Where each arm of a spraying drone leaves the central hub, spray and wash water can run into the joint. A collar round the arm is to shed it.

- Arm: eight-sided, 36 mm wide and 40 mm high, flats of 14 mm (top and bottom) and 16 mm (sides), corners rounded by 2.5 mm.
- Hub: an upright face, square to the arm but for its mould draft, which leans it back by 0.3 mm from the height of the arm's axis to its top and to its bottom. From the arm's axis it reaches 35 mm to each side, 28 mm up and 29 mm down.
- On one arm a cable grommet 12.4 mm across sits in that face, 28 mm beside the axis and 19 mm above it.
- The arm is free for 20 mm outward from the face; a drain hole follows.
- Pushed on by hand over the arm's inner end; no fasteners.
- Outdoor use, with crop chemicals.
- 12,000 a year.

The grommet sets the outside. Its centre lies 33.8 mm from the arm's axis and its edge 27.6 mm, so I mould the round collar at 53 mm. Its stretch on the arm pushes the outside out by about 0.4 mm all round; it then clears the grommet by 0.7 mm and still lies wholly within the hub's face. At 54 mm only 0.2 mm would be left.

I press it in EPDM, which stands weather and water. Oils and solvents in some crop sprays swell it, so it must be rinsed after work and changed if it swells. The bore follows the arm's eight sides but is 0.5 mm smaller on each, so the collar holds by its own stretch and can't turn. Its corners are sharp where the arm's are rounded, which can leave hairline gaps there. It sheds splashes; it isn't a pressure seal.

Across, the bore is 1 mm smaller than the arm, a stretch of about 3%, and with soapy water the collar still goes on by hand. A pressed rubber bore of this size scatters by about 0.35 mm either way, so the widest is still 0.65 mm smaller than the arm. With only 0.1 mm on each side, 0.2 mm across, some collars would sit loose and slide away from the hub.

The length is 14 mm, with at least 5 mm of rubber all round, even under the grooves, except at the bevelled outer end, so it pushes along the arm without buckling. Forty shallow grooves give wet fingers a hold. They stop at least 1.5 mm short of the hub, where a plain rim meets the face. A flat rim would touch only at the height of the arm's axis; the face's draft would leave up to 0.3 mm open at the top and bottom, where water can creep in. So the collar is 0.3 mm longer at its top and bottom than at the height of the axis, sloping evenly between, and the rim follows the face. The eight-sided bore keeps it the right way round.

CAD program (CadQuery, mm):

```python
"""Root collar."""

import cadquery as cq

COLLAR_D, COLLAR_L, COLLAR_RIBS = 53, 14, 40
COLLAR_GRIP, COLLAR_LEAN = 0.5, 0.3  # the bore is so much smaller than the arm on each side; the rim reaches so much further at top and bottom, as the hub's face leans back
ARM_W, ARM_H, ARM_TOP_FLAT, ARM_SIDE_FLAT = 36, 40, 14, 16


def arm_section(grow=0.0):
    """The inner arm's eight sides in y and z."""
    w, h, a, b = ARM_W / 2, ARM_H / 2, ARM_TOP_FLAT / 2, ARM_SIDE_FLAT / 2
    points = [(w, b), (a, h), (-a, h), (-w, b), (-w, -b), (-a, -h), (a, -h), (w, -b)]
    return cq.Workplane("YZ", origin=(-1, 0, 0)).polyline(points).close().offset2D(grow, "intersection")


collar = (
    cq.Workplane("YZ", origin=(-2 * COLLAR_LEAN, 0, 0))
    .circle(COLLAR_D / 2)
    .extrude(COLLAR_L + 2 * COLLAR_LEAN)
    .faces(">X")
    .chamfer(2)
)
ribs = (
    cq.Workplane("YZ", origin=(1.5, 0, 0))
    .polarArray(COLLAR_D / 2, 0, 360, COLLAR_RIBS)
    .rect(1.6, 1.8)
    .extrude(COLLAR_L)
)
# The hub's face, sloping both ways from the height of the arm's axis
hub_face = (
    cq.Workplane("XZ")
    .polyline([(0, 0), (-4 * COLLAR_LEAN, 2 * COLLAR_D), (-4 * COLLAR_LEAN, -2 * COLLAR_D)])
    .close()
    .extrude(COLLAR_D, both=True)
)
bore = arm_section(-COLLAR_GRIP).extrude(COLLAR_L + 1)

result = collar.cut(ribs).cut(hub_face).cut(bore)
```
